Needed: ten a year of a tie across the tops of two posts that hold a control box on an outdoor cart. The posts are 25 mm square tubes, open at the top, with their centres 225 mm apart and their top ends level. The box, about 4 kg, hangs on the posts' rear faces, and reaches higher than they do, so the tie must not stand out behind them. It keeps the posts parallel, and keeps rain out of them. It carries no other load.

The tie lies on the posts' ends instead of between them, so one piece both spaces and caps them. Flat S235 tube, 25 × 12 × 2 mm, does this. Its 25 mm width matches the posts, which keeps the rear faces flush for the box. It covers their open ends but for a groove over each post's front and rear walls, where the tube's edges are rounded to 3 mm; the weld has to fill it. With only a 4 kg box to steady, 12 mm of height is enough.

Sawn to 250 mm, it ends flush with the posts' outer faces, 225 + 25 mm, and is welded to both, all round each post's top, to keep the rain out. The weld is ground flush behind, where the box lies, and at the outer ends, where the plugs sit. It has no drilled holes: its own ends stay open through welding and coating, so air escapes there, and ribbed plugs close them afterwards. It is powder-coated together with the posts.

The model, in build123d:

```python
"""Box bar, drawn on end: its length runs along z from one sawn end at z = 0. On the posts x points rearward and y up."""

import math
from build123d import *

SIDES = (1, -1)
RIGHT = (-1, 0, 0)
FRONT = (0, -1, 0)
REAR = (0, 1, 0)
CLEAR_M5 = 5.5
CLEAR_M6 = 6.6
CLEAR_M8 = 9
PILOT_35 = 2.8
PILOT_42 = 3.3
PILOT_48 = 3.8
VENT = 4
HEAD_M6, HEAD_M8 = 12, 15  # ways for cap screws' heads through a tube's far wall
CART_W, CART_L, SKIRT_Z, DECK_Z = 470, 1330, 165, 450
SKIN = 1.5
DECK_T = 2
TUBE, TUBE_WALL, THICK_WALL, BORE_R = 25, 2, 3, 1
SLOT_W = 130
FRAME_X, FRAME_TOP = CART_W / 2 - SKIN, DECK_Z - DECK_T
RAIL_X, RAIL_L, CROSS_L = FRAME_X - TUBE / 2, CART_L - 2 * SKIN, 2 * (FRAME_X - TUBE)
LOW_Z = SKIRT_Z + TUBE / 2
POST_L = FRAME_TOP - SKIRT_Z - 2 * TUBE
PANEL_Z = (FRAME_TOP + SKIRT_Z) / 2
NOSE_Y, TAIL_Y, SLOT_X = SKIN + TUBE / 2, CART_L - SKIN - TUBE / 2, (SLOT_W + TUBE) / 2
SKIRT_SCREWS, REAR_SCREW_PITCH = 6, 180
SKIRT_PITCH = (TAIL_Y - NOSE_Y) / (SKIRT_SCREWS - 1)
SKIRT_ROW = [(k - (SKIRT_SCREWS - 1) / 2) * SKIRT_PITCH for k in range(SKIRT_SCREWS)]
REAR_HOLES = [(side * RAIL_X, k * REAR_SCREW_PITCH / 2) for side in SIDES for k in SIDES]
GEARBOX_X = 124
DRIVE_RAIL_Y = 880
BOTTOM_RAIL_L = DRIVE_RAIL_Y + TUBE / 2 - SKIN  # it ends at the wheel bay, so that a wheel comes off sideways
BATTERY_Y = 620
TRAY_L = 390
TRAY_RAIL_PITCH = 160
TIE_X = 174
FUSE_X = 63
FUSE_PITCH = 78
CONNECTOR_X = 140
CONNECTOR_PITCH = 19
LEAD_CLIPS = (82, 48)
CLIP_REACH = 12
SLOT_RAIL_L = BATTERY_Y - TRAY_RAIL_PITCH / 2 - TUBE / 2 - SKIN
SIGN_Z = 978
SIGN_POST_X = 160
SIGN_POST_TOP = 1244
SIGN_BOLT_PITCH = 340
BOX_POST_X = 112.5
BOX_POST_TOP = 795
BOX_BAR = (25, 12, TUBE_WALL)
BOX_Z = 680
BOX_SCREWS = [(side * BOX_POST_X, z) for side in SIDES for z in (-145, 85)]
STRUT, STAND_X, STAND_Y, STAND_L, STAND_Z = 30, 135, 665, 190, 493
FOOT_W, FOOT_H, FOOT_L, FOOT_SPLAY = 20, 30, 254, 19
FOOT_DIP = math.degrees(math.asin((STAND_Z - DECK_Z) / math.hypot(FOOT_L, FOOT_H / 2)) - math.atan2(FOOT_H / 2, FOOT_L))
SADDLE_AT = 182
SADDLE_PITCH = 42
SOLE_T = 8
SPINE_Y, SOLE_PITCH, SOLE_Z, HIP_Z, SHOULDER_Z = 690, 56, STAND_Z + STRUT / 2, 1215, 1640
WAIST_SCREW_X = 80
WAIST_Z, LEG_L, SPINE_L = HIP_Z + STRUT / 2, HIP_Z - STRUT / 2 - SOLE_Z - SOLE_T, SHOULDER_Z - HIP_Z - STRUT
ARM_X, ARM_Y, ARM_Z, ARM_SPLAY, ARM_LEAN = 270, 463, 1614, 25, 16
CHEEK = 22
BRACKET_T = 5
CHEEK_OUT = CHEEK + BRACKET_T
TORSO_MOUNTS = [(70, SHOULDER_Z), (-70, SHOULDER_Z), (0, 1520)]
LEG_SCREWS = (620, 900)


def arm_plane(side):
    """x ahead along the level arm, y up in its plane of swing, z along its axis (outward on the right side)."""
    splay, lean = math.radians(ARM_SPLAY), math.radians(ARM_LEAN)
    out = Vector(side * math.cos(splay) * math.cos(lean), math.sin(splay) * math.cos(lean), math.sin(lean))
    return Plane((side * ARM_X, ARM_Y, ARM_Z), (side * math.sin(splay), -math.cos(splay), 0), out * -side)


def turned(along, across, angle):
    c, s = math.cos(math.radians(angle)), math.sin(math.radians(angle))
    return along * c - across * s, along * s + across * c


def peg(start, way, d, length):
    return Solid.make_cylinder(d / 2, length, Plane(start, z_dir=way))


def hole(at, along, d, depth=TUBE_WALL):
    """A hole drilled in a jig: where it enters, its direction, diameter and depth."""
    return {"at": at, "along": along, "d": d, "depth": depth}


def vent(length, size=TUBE):
    """Lets the air out of a tube that is welded shut at both ends"""
    return hole((size / 2, 0, length / 2), RIGHT, VENT)


def sunk(size, z, clear, head, face, wall=TUBE_WALL):
    """A cap screw enters by one face and bears inside the other wall, so that it can't crush the tube"""
    entry, way = (0, face * size / 2, z), (0, -face, 0)
    return [hole(entry, way, clear, size), hole(entry, way, head, wall)]


def stand_point(side, end, along):
    """A point in plan on the middle line of a stand's foot; end is -1 in front, +1 behind."""
    splay = math.radians(FOOT_SPLAY)
    return side * (STAND_X + along * math.sin(splay)), STAND_Y + end * (STAND_L / 2 + along * math.cos(splay))


def saddle_screw(side, end, outward):
    x, y = stand_point(side, end, SADDLE_AT)
    dx, dy = turned(outward * SADDLE_PITCH / 2, 0, -FOOT_SPLAY)
    return x + side * dx, y + end * dy


def foot_cut(hand):
    """Mitre and bevel of a foot's root."""
    return hand * math.degrees(math.atan(math.tan(math.radians(FOOT_SPLAY)) / math.cos(math.radians(FOOT_DIP)))), -FOOT_DIP


ARM_AXIS = arm_plane(1).z_dir * -1


def cheek_x(y, z):
    """Where a line across the figure meets the left bracket."""
    return ARM_X - (CHEEK_OUT + (y - ARM_Y) * ARM_AXIS.Y + (z - ARM_Z) * ARM_AXIS.Z) / ARM_AXIS.X


SHOULDER_HALF = cheek_x(SPINE_Y, SHOULDER_Z)
SHOULDER_CUT = (math.degrees(math.atan2(ARM_AXIS.Y, ARM_AXIS.X)), math.degrees(math.atan2(ARM_AXIS.Z, ARM_AXIS.X)))
SIGN_POST_L, BOX_POST_L = SIGN_POST_TOP - DECK_Z - TUBE, BOX_POST_TOP - BOX_BAR[1] - DECK_Z - TUBE
SKIRT_PILOTS = [hole((TUBE / 2, 0, RAIL_L / 2 + y), RIGHT, PILOT_42) for y in SKIRT_ROW]
SQUARE, STOUT = (TUBE, TUBE, TUBE_WALL), (TUBE, TUBE, THICK_WALL)
HEAVY, THICK, FOOT = (STRUT, STRUT, TUBE_WALL), (STRUT, STRUT, THICK_WALL), (FOOT_W, FOOT_H, TUBE_WALL)
TUBES = {
    "Top rail": (SQUARE, RAIL_L, SKIRT_PILOTS + [hole((saddle_screw(1, end, 1)[0] - RAIL_X, TUBE / 2, saddle_screw(1, end, 1)[1] - SKIN), FRONT, PILOT_48) for end in SIDES]),
    "Bottom rail": (SQUARE, BOTTOM_RAIL_L, SKIRT_PILOTS[:4]),
    "Cross rail": (SQUARE, CROSS_L, [vent(CROSS_L)]),
    "Saddle rail": (SQUARE, CROSS_L, [hole((0, TUBE / 2, CROSS_L / 2 + saddle_screw(side, 1, -1)[0]), FRONT, PILOT_48) for side in SIDES]
                    + [hole((0, -TUBE / 2, CROSS_L / 2 + x - CLIP_REACH), REAR, PILOT_42) for x in LEAD_CLIPS] + [vent(CROSS_L)]),
    "Axle tie": (SQUARE, 2 * GEARBOX_X, [vent(2 * GEARBOX_X)]),
    "Front post": (SQUARE, POST_L, [hole((TUBE / 2, 0, POST_L / 2), RIGHT, PILOT_42), vent(POST_L / 2)]),
    "Rear post": (SQUARE, POST_L + TUBE, [hole((TUBE / 2, 0, z - SKIRT_Z), RIGHT, PILOT_42, TUBE) for z in (LOW_Z, PANEL_Z)]
                  + [hole((0, TUBE / 2, PANEL_Z - SKIRT_Z + z), FRONT, PILOT_42) for _, z in REAR_HOLES[:2]]),
    "Post": (SQUARE, POST_L, [vent(POST_L)]),
    "Slot rail": (SQUARE, SLOT_RAIL_L, [vent(SLOT_RAIL_L)]),
    "Nose rail": (SQUARE, CROSS_L / 2 - SLOT_X - TUBE / 2, [vent(CROSS_L / 2 - SLOT_X - TUBE / 2)]),
    "Clamp bar": (SQUARE, TRAY_L, [hole((0, TUBE / 2, TRAY_L / 2 + side * TIE_X), FRONT, CLEAR_M6, TUBE) for side in SIDES]
                  + [hole((0, TUBE / 2, TRAY_L / 2 + x + k * pitch / 2), FRONT, pilot)
                     for x, pitch, pilot in ((FUSE_X, FUSE_PITCH, PILOT_42), (CONNECTOR_X, CONNECTOR_PITCH, PILOT_35)) for k in SIDES]),
    "Foot bar": (STOUT, CART_W - 6, []),
    "Sign post": (STOUT, SIGN_POST_L, [each for k in SIDES for each in sunk(TUBE, SIGN_Z + k * SIGN_BOLT_PITCH / 2 - DECK_Z - TUBE, CLEAR_M6, HEAD_M6, 1, THICK_WALL)]),
    "Sign bar": (SQUARE, 2 * SIGN_POST_X - TUBE, [vent(2 * SIGN_POST_X - TUBE)]),
    "Box post": (SQUARE, BOX_POST_L, [each for _, z in BOX_SCREWS[:2] for each in sunk(TUBE, BOX_Z + z - DECK_Z - TUBE, CLEAR_M5, HEAD_M6, -1)]),
    "Box bar": (BOX_BAR, 2 * BOX_POST_X + TUBE, []),
    "Stand side": (THICK, STAND_L - 2 * STRUT, [each for k in SIDES for each in sunk(STRUT, STAND_L / 2 - STRUT + SPINE_Y - STAND_Y + k * SOLE_PITCH / 2, CLEAR_M8, HEAD_M8, -1, THICK_WALL)]),
    "Stand cross": (HEAVY, 2 * STAND_X + STRUT, []),
    "Stand foot A": (FOOT, FOOT_L, [], foot_cut(1)),
    "Stand foot B": (FOOT, FOOT_L, [], foot_cut(-1)),
    "Leg tube": (HEAVY, LEG_L, [hole((0, STRUT / 2, z - SOLE_Z - SOLE_T), FRONT, PILOT_42, STRUT) for z in LEG_SCREWS] + [vent(LEG_L, STRUT)]),
    "Hip bar": (HEAVY, 2 * STAND_X + STRUT, [hole((0, STRUT / 2, STAND_X + STRUT / 2 + side * WAIST_SCREW_X), FRONT, PILOT_48) for side in SIDES]),
    "Spine": (HEAVY, SPINE_L, [hole((0, STRUT / 2, TORSO_MOUNTS[2][1] - WAIST_Z), FRONT, PILOT_48), vent(SPINE_L, STRUT)]),
    "Shoulder bar": (HEAVY, 2 * SHOULDER_HALF, [hole((STRUT / 2, 0, SHOULDER_HALF + x), RIGHT, PILOT_48) for x, _ in TORSO_MOUNTS[:2]] + [vent(2 * SHOULDER_HALF, STRUT)],
                     SHOULDER_CUT, tuple(-a for a in SHOULDER_CUT)),
}


def sawn_tube(section, length, holes, first=(0, 0), last=(0, 0)):
    w, h, wall = section
    with BuildPart() as part:
        with BuildSketch(Plane.XY.offset(-w)):
            RectangleRounded(w, h, BORE_R + wall)
            RectangleRounded(w - 2 * wall, h - 2 * wall, BORE_R, mode=Mode.SUBTRACT)
        extrude(amount=length + 2 * w)
        for z, (mitre, bevel), keep in ((0, first, Keep.TOP), (length, last, Keep.BOTTOM)):
            split(bisect_by=Plane((0, 0, z), z_dir=(-math.tan(math.radians(mitre)), -math.tan(math.radians(bevel)), 1)), keep=keep)
        for each in holes:
            add(peg(each["at"], each["along"], each["d"], each["depth"]), mode=Mode.SUBTRACT)
    return part.part


result = sawn_tube(*TUBES['Box bar'])
```
